Two moulded skirt halves meet at an upright seam on each side of a robot. This part sits behind the seam and keeps the halves flush.

- The covers are ABS, 3 mm thick. From the seam, each inner face falls back toward the robot by 2.3 degrees.
- Each half has one countersunk hole for an M3 screw, 9 mm from the seam, at mid height of a flat lip 23 mm tall and square to its own face.
- The inside cannot be reached once the covers are on.
- Either half comes off often for service, so the threads must last.
- A hand may pull at the seam with 50 N.
- Wet cloths pass outside.

Quantity: 2,000 a year.

With no hand behind the cover, the thread has to be in the plate. Threads cut in ABS would wear out with repeated service, so I use steel, 3 mm thick. That gives an M3 screw six turns, ample for 50 N.

A flat plate would touch only at its two ends, stand 0.6 mm off the covers at the seam, and pull the lips out of line as the screws tighten. This one is bent in the middle, each leaf leaning back 2.3 degrees, so it lies flat on both covers. The two M3 threads are 9 mm each side of the bend and square to their own leaf, in line with the screws.

At 32 mm long it leaves metal beyond each hole, and at 16 mm tall it stays within the lip. It is laser-cut, bent, tapped and zinc plated. When one half comes off, the plate stays screwed to the other.

The part in build123d (millimetres):

```python
"""Seam plate. Joins the skirt's halves behind a side seam."""

import math
from build123d import *

SIDES = (-1, 1)
WALL = 3  # moulded covers
LIP_HALF = 240
SEAM_PLATE = (32, 16, 3)
SEAM_Z = 100
SEAM_SCREW_Y = 9
SEAM_KINK = 2.3


def tan(degrees):
    return math.tan(math.radians(degrees))


def shape(points):
    """A face in XY through corners (u, v) or (u, v, radius)."""
    spots, ends, edges = [Vector(p[0], p[1]) for p in points], [], []
    for k, (p, at) in enumerate(zip(points, spots)):
        a, b = (spots[k - 1] - at).normalized(), (spots[(k + 1) % len(spots)] - at).normalized()
        radius, half = p[2] if len(p) > 2 else 0, math.radians(a.get_angle(b)) / 2
        run = radius / math.tan(half)
        ends.append((at + a * run, at + (a + b).normalized() * (radius / math.sin(half) - radius), at + b * run) if radius else (at,))
    for here, after in zip(ends, ends[1:] + ends[:1]):
        if len(here) == 3:
            edges.append(Edge.make_three_point_arc(*here))
        if (after[0] - here[-1]).length > 1e-6:
            edges.append(Edge.make_line(here[-1], after[0]))
    return Face(Wire(edges))


def shifted(path, by):
    """The profile moved to its left, with concentric corners."""
    spots = [Vector(p[0], p[1]) for p in path]
    ways = [(b - a).normalized() for a, b in zip(spots, spots[1:])]
    out = []
    for p, at, a, b in zip(path, spots, ways[:1] + ways, ways + ways[-1:]):
        left = Vector(-a.Y - b.Y, a.X + b.X)
        if a is b:  # an end stays level or upright
            left = Vector(left.X, 0) if abs(left.X) > abs(left.Y) else Vector(0, left.Y)
        at += left * (by / left.dot(Vector(-a.Y, a.X)))
        out.append((at.X, at.Y, p[2] and max(p[2] - by * math.copysign(1, a.cross(b).Z), 0.5)))
    return out


def wall_section(path, wall=WALL):
    """Corners of an even wall that lies left of a profile."""
    return [*path, *reversed(shifted(path, wall))]


def folded(path, thickness):
    """The section of bent sheet that lies left of path; the inside radius is one thickness."""
    spots = [Vector(p) for p in path]
    radii = [thickness * (2 if (b - a).cross(c - b).Z > 0 else 1) for a, b, c in zip(spots, spots[1:], spots[2:])]
    return shape(wall_section([(*p, r) for p, r in zip(path, [0, *radii, 0])], thickness))


def seam_screw(side, end):
    """Head of a screw beside a side seam, with z pointing out of the skirt."""
    return Plane(origin=(side * (LIP_HALF - SEAM_SCREW_Y * tan(SEAM_KINK)), end * SEAM_SCREW_Y, SEAM_Z), x_dir=(0, 0, 1), z_dir=(side, end * tan(SEAM_KINK), 0))


length, height, thickness = SEAM_PLATE
with BuildPart() as plate:
    with BuildSketch():
        add(folded([(-abs(y) * tan(SEAM_KINK), y) for y in (-length / 2, 0, length / 2)], thickness))
    extrude(amount=height / 2, both=True)
    with Locations(*(Pos(WALL - LIP_HALF, 0, -SEAM_Z) * seam_screw(1, end).location for end in SIDES)):
        Hole(3 / 2, WALL + thickness + 1)

result = plate.part
```
